- Closes the lower end of an upright axis housing, in sight of the operator, against dust and fingers.
- Datum: middle of the housing's rear face, at its lower end.
- Housing: 98 wide; its side walls reach 48 forward. A front cover 78 wide has its face at 60, flat over the middle 58 and sloping back to 57 at its edges, and open slits lie between walls and cover.
- Behind the opening, flush with the housing's end, is an aluminium block 12 thick. It spans 89 across, from 14 to 48 forward, then narrows to 56 at 57 forward. It can take threads.
- A tool plate moves up and down in front, its back at 62.
- Load: a touch of the hand. Glue may drip on it.
- Yearly: 300.

A flat plate is enough here, so the cap is laser-cut from 3 mm 5052 sheet and anodised to wipe clean.

Its outline follows the housing, 98 wide and 60 deep. At the front it runs straight from the walls to the cover's full width at 60 and so closes the ends of both slits; its corners there stand up to 3 proud of the cover's sloping edges. It stops level with the cover's face, which keeps it 2 behind the moving tool plate.

Three M3 countersunk screws go into the block: two at x = ±30, 20 forward, and one in the middle, 48 forward. The wide triangle holds the plate flat without any screw in the thin housing walls. A countersink for M3 is 1.7 deep, so 3 mm of sheet sinks the heads fully and leaves nothing to catch a hand or a drip.

The part in build123d (millimetres):

```python
"""Z bottom cap. y points up and z forward; the brief's datum lies at (0, -117, -12)."""

from collections import namedtuple
from math import dist, radians, tan
from build123d import *

PX = (1, 0, 0)
PY = (0, 1, 0)
NY = (0, -1, 0)
PZ = (0, 0, 1)
CUT = Mode.SUBTRACT
PITCH = {3: 0.5, 4: 0.7, 5: 0.8, 6: 1, 8: 1.25}
TAP_DRILL = {3: 2.5, 4: 3.3, 5: 4.2, 6: 5, 8: 6.8}
CLEARANCE = {3: 3.4, 4: 4.5, 5: 5.5, 6: 6.6, 8: 9}
COUNTERBORE = {3: 6, 4: 7.5, 5: 9.5, 6: 11, 8: 14}
COUNTERSINK = {3: 6.72, 4: 8.96}  # ISO 10642
REAMER_ROOM = 0.6
PLATE_T = 3
CARRIAGE_L = 88
BUMPER_H, OVERTRAVEL = 10, 1
END_ROOM = CARRIAGE_L / 2 + OVERTRAVEL + BUMPER_H
BED_T = 12
X_AT = -13
Z_SEAT_Y, Z_MID, Z_TRAVEL, Z_AT = 308, 435, 100, 15
Z_W = 98
Z_WALL_H = 36
Z_FRONT = 48
Z_BLOCK_T = 12
Z_END = Z_TRAVEL / 2 + END_ROOM
Z_HALF = Z_END + Z_BLOCK_T
Z_COVER_W = 78
Z_CAP_SCREWS = [(-30, 8), (30, 8), (0, 36)]


def frame(origin, x_dir=PX, z_dir=PZ):
    return Plane(origin, x_dir, z_dir).location


def point(place, *xyz):
    return tuple((place * Pos(*xyz)).position)


def heading(place, way):
    return tuple(round(v, 12) + 0 for v in Vector(point(place, *way)) - place.position)


Unit = namedtuple("Unit", "name on moves bed travel at rails rail_l drive pulley belt_l belt_w anchor motor_turn home sensor bumper speed")
ZU = Unit("z", "x carriage", "z slide", frame((X_AT, Z_SEAT_Y, Z_MID), PX, NY), Z_TRAVEL, Z_AT, rails=(-22,), rail_l=200, drive=Pos(10, 0, 0),
          pulley=79, belt_l=402, belt_w=10, anchor=0, motor_turn=0, home=180, sensor=8, bumper=-30, speed=300)


def ends_of(u):
    """The inner faces of an axis's end blocks, home end first; y points at the carriage."""
    return [u.bed * Rot(0, 0, u.home + turn) * Pos(0, -u.travel / 2 - END_ROOM, 0) for turn in (0, 180)]


Holes = namedtuple("Holes", "kind size at way depth sink", defaults=[0])


def moved(row, *places):
    return row._replace(at=[point(place, *p) for place in places for p in row.at], way=heading(places[0], row.way))


Z_ENDS = [ZU.bed.inverse() * end for end in ends_of(ZU)]
Z_CAP_FIXING = Holes("countersunk", 3, [(x, -Z_BLOCK_T - PLATE_T, z) for x, z in Z_CAP_SCREWS], PY, PLATE_T)
BOTTOM_CAP_HOLES = [moved(Z_CAP_FIXING, Z_ENDS[1])]


def rod(d, z0, z1, at=((0, 0, 0),), way=PZ, mode=Mode.ADD, d1=None):
    """Cylinders, or cones that end at d1, from z0 to z1 along a way from each point."""
    with Locations(*[Plane(Vector(p) + Vector(way) * z0, z_dir=way) for p in at]):
        if d1 is None:
            Cylinder(d / 2, z1 - z0, align=(Align.CENTER, Align.CENTER, Align.MIN), mode=mode)
        else:
            Cone(d / 2, d1 / 2, z1 - z0, align=(Align.CENTER, Align.CENTER, Align.MIN), mode=mode)


def pad(sketch, start, end, plane=Plane.XY, mode=Mode.ADD):
    """A sketch extruded between two values of the coordinate that is square to its plane."""
    way = Vector(*(abs(v) for v in plane.z_dir))
    extrude(Pos(way * start) * (plane * sketch), end - start, dir=way, mode=mode)


def outline(*points):
    """A polygon; a third number rounds that corner."""
    with BuildSketch() as sketch:
        Polygon(*[p[:2] for p in points], align=None)
        for radius in sorted({p[2] for p in points if len(p) > 2}):
            fillet([v for v in sketch.vertices() if any(p[2:] == (radius,) and dist(p[:2], (v.X, v.Y)) < 1e-4 for p in points)], radius)
    return sketch.sketch


def symmetric(*half):
    return outline(*half, *[(-p[0], *p[1:]) for p in reversed(half)])


def pilot_depth(row):
    return row.depth + 3 * PITCH[row.size]


def drill(*rows):
    for row in rows:
        kind, size, at, way, depth, sink = row
        d = CLEARANCE[size] if kind in ("clear", "counterbored", "countersunk") else size
        rod(d, 0, depth, at, way, CUT)
        if kind == "counterbored":
            rod(COUNTERBORE[size], 0, sink, at, way, CUT)
        if kind == "countersunk":
            rod(COUNTERSINK[size], 0, (COUNTERSINK[size] - d) / 2, at, way, CUT, d)
        if kind in ("reamed", "doweled"):
            rod(d + 0.8, 0, 0.4, at, way, CUT, d)
        if kind == "doweled":
            d, depth = d - 0.2, depth + REAMER_ROOM
            rod(d, 0, depth, at, way, CUT)
        if kind in ("stopped", "doweled"):
            rod(d, depth, depth + d / 2 / tan(radians(59)), at, way, CUT, 0)
        if kind == "blind":
            rod(TAP_DRILL[size], depth, pilot_depth(row), at, way, CUT)


Z_NOSE = [(Z_W / 2, Z_WALL_H, 1), (Z_COVER_W / 2, Z_FRONT, 1)]

with BuildPart() as part:
    pad(symmetric((Z_W / 2, -BED_T, 1), *Z_NOSE), -Z_HALF - PLATE_T, -Z_HALF, Plane.XZ)
    drill(*BOTTOM_CAP_HOLES)

result = part.part
```
